Datum: the lock's axis, and the front face of its air cylinder.

- The part carries a spring-extended lock cylinder beside the foot of a drum lifter. The cylinder's pin stops the drum from turning.
- Cylinder: ISO 21287, 20 mm bore, 36 mm square. Four M4 screws on a 22 mm square come through it from behind and reach 6.5 mm past its front face.
- Guide bush for the pin: 16 mm outside, starting at the datum face and running 27 mm forward. From the plate's front to its own end it sits in a separate boss, 22 mm outside, which is welded to the plate.
- Foot: a stainless box tube with 3 mm walls. Its flat side lies 32 mm from the axis, parallel to it.
- Load: 1.2 kN up or down on the pin, 32.5 mm in front of the datum face.
- Wiped down daily; no rust.
- Yearly need: 20.

The pin's force both bends the bracket and twists it. Over 32 mm to the foot it gives 38 N m, and its offset from the middle of an 8 mm plate, 28.5 mm, gives 34 N m of twist. At the foot the plate is 38 x 8 mm: about 20 MPa in bending and 48 MPa in shear, which stainless 304 bears easily.

Eight millimetres also give the four M4 screws their full 6.5 mm of thread, so no nuts are needed in front. The plate runs 19 mm past the axis, 1 mm more than the cylinder, and its free corners have a 5 mm radius.

The outline is laser cut and one edge is welded to the foot, and the 19 mm long boss to the plate's front. The 16 mm bush seat, which runs through plate and boss, and the M4 threads are finished after welding, because the heat would move a seat made before it. A folded bracket would save little and twist more.

The part in CadQuery (millimetres):

```python
"""Lock bracket."""

import cadquery as cq

M4 = (4, 0.7)
FOOT_W = 80
LOCK_X = -72
CYLINDER_HOLES = 22
BRACKET_X, BRACKET_H, BRACKET_T = (-19, -FOOT_W / 2 - LOCK_X), 38, 8
BUSH_D = 16

left, right = BRACKET_X
bracket = (
    cq.Workplane("XY")
    .box(right - left, BRACKET_H, BRACKET_T, centered=(False, True, False))
    .translate((left, 0, 0))
    .edges("|Z and <X")
    .fillet(5)
)
bracket = bracket.cut(cq.Workplane("XY").circle(BUSH_D / 2).extrude(BRACKET_T))
bracket = bracket.cut(
    cq.Workplane("XY")
    .rarray(CYLINDER_HOLES, CYLINDER_HOLES, 2, 2)
    .circle(M4[0] / 2)
    .extrude(BRACKET_T)
)

result = bracket
```
